- Job: takes the turn of a breaker's main shaft, 56°, out through the wall to a position pointer that must never show a false state.
- z = 0 is the pointer's back face; z counts outward.
- The main shaft ends at z = −40, with a 10 mm reamed hole 19 mm deep, cross-drilled 4 mm at z = −48, in line with the pointer.
- Wall bush, 16 mm bore: z = −25 to −10. Lip seal for 16 mm: z = −10 to −6.
- Pointer: 2 mm sheet, 10.1 mm hole with two flats 8.1 mm apart, parallel to the pointer. It comes off from the front.
- Load: seal friction and wind only.
- Rain outside, grease inside. One per breaker, 1,200 a year.

A pointer that slips on its shaft is worse than none, so both joints are positive. Inside, a 9.97 mm spigot enters the main shaft by 17 mm and takes a 4 mm cross pin. Outside, one flat, 4 mm from the axis, drives the pointer. It is square to the pin hole, so the pointer's angle comes from machining and needs no setting. Two opposite flats would also let the pointer go on half a turn wrong: on a closed breaker it would then hang below its dial and lean to the open side. The one flat lies on the side away from the pointer's tip, and lets the pointer on only the right way. The pointer's designer is asked for a hole to match, in place of the brief's two flats, which don't go onto this seat: 10.1 mm, with one flat 4.05 mm from the axis, square to the pointer and away from its tip. The cross pin would still go in with the shaft half a turn wrong, so the shaft is pinned with its flat downward.

Between them the shaft is 15.94 mm for bush and seal, and its inner shoulder meets the main shaft's end at z = −40. Sharp edges on this length could cut the seal's lip: the inner one as the shaft goes in from the front, the outer one when a new seal is slipped on. So each has a lead-in at 20° to the axis, 2.7 mm long, down to 14 mm. The pointer's seat is 1.8 mm long under a 2 mm pointer, so the screw clamps the sheet. That screw goes into an M5 thread, 13 mm deep, in the shaft's end.

Load decides nothing here. Stainless 304 is chosen for the seal's track and the wet end. The shaft is turned from both ends, then milled and drilled.

The part in CadQuery (millimetres):

```python
"""Pointer shaft. Pinned into the main shaft, so that the pointer can't lie. z = 0 is the pointer's shoulder."""

import cadquery as cq

RUN = 0.06
SLIP = 0.03
END_PLAY = 0.2
LEAD_IN = 0.5
PITCHES = {3: 0.5, 4: 0.7, 5: 0.8, 6: 1, 8: 1.25, 10: 1.5, 12: 1.75}
SHAFT_D = 16
POINTER_Y = -132
POINTER_T = 2
POINTER_SEAT_D = 10
POINTER_FLAT = 4  # from the axis
SEAL_LEAD_IN = (14, 2.7)  # diameter at the edge, and length: 20 degrees to the axis
POINTER_THREAD, POINTER_THREAD_L = 5, 13
PIN_D = 10
SMALL_DOWEL_D = 4
MAIN_FRONT_Y = -92
COUPLING_L, COUPLING_PIN_Y = 17, -84


def profile(*corners):
    """Half a section, as (radius, z), to revolve about z."""
    return cq.Workplane("XZ").polyline(corners).close()


def stepped(start, *steps):
    """Half section of a shaft from z = start; each step is (diameter, z of its end), and may add a lead-in (diameter, length)
    for both its edges. Both ends are chamfered."""
    corners, z = [], start
    for d, end, *lead_in in steps:
        if lead_in:
            edge_d, length = lead_in[0]
            corners += [(edge_d / 2, z), (d / 2, z + length), (d / 2, end - length), (edge_d / 2, end)]
        else:
            corners += [(d / 2, z), (d / 2, end)]
        z = end
    first, last = corners[0][0], corners[-1][0]
    return profile((0, start), (first - LEAD_IN, start), (first, start + LEAD_IN), *corners[1:-1],
                   (last, z - LEAD_IN), (last - LEAD_IN, z), (0, z))


def tapped(d, depth):
    """The room of a blind tapped hole down from z = 0: thread, three pitches of core hole, drill point."""
    core, floor = (d - PITCHES[d]) / 2, -depth - 3 * PITCHES[d]
    return profile(
        (0, 0), (d / 2, 0), (d / 2, -depth), (core, -depth), (core, floor), (0, floor - 0.6 * core)
    ).revolve(360, (0, 0), (0, 1))


coupling, seat = POINTER_Y - MAIN_FRONT_Y, POINTER_T - END_PLAY
shaft = stepped(
    coupling - COUPLING_L, (PIN_D - SLIP, coupling), (SHAFT_D - RUN, 0, SEAL_LEAD_IN), (POINTER_SEAT_D, seat)
).revolve(360, (0, 0), (0, 1))

# The pointer's tip is on +x; one flat on the far side lets the pointer on only the right way
flat = (
    cq.Workplane("XY", origin=(-POINTER_FLAT - SHAFT_D / 2, 0, 0))
    .box(SHAFT_D, SHAFT_D, seat, centered=(True, True, False))
)
pin_hole = (
    cq.Workplane("YZ", origin=(0, 0, POINTER_Y - COUPLING_PIN_Y))
    .circle(SMALL_DOWEL_D / 2)
    .extrude(SHAFT_D, both=True)
)

result = (
    shaft
    .cut(flat)
    .cut(tapped(POINTER_THREAD, POINTER_THREAD_L).translate((0, 0, seat)))
    .cut(pin_hole)
)
```
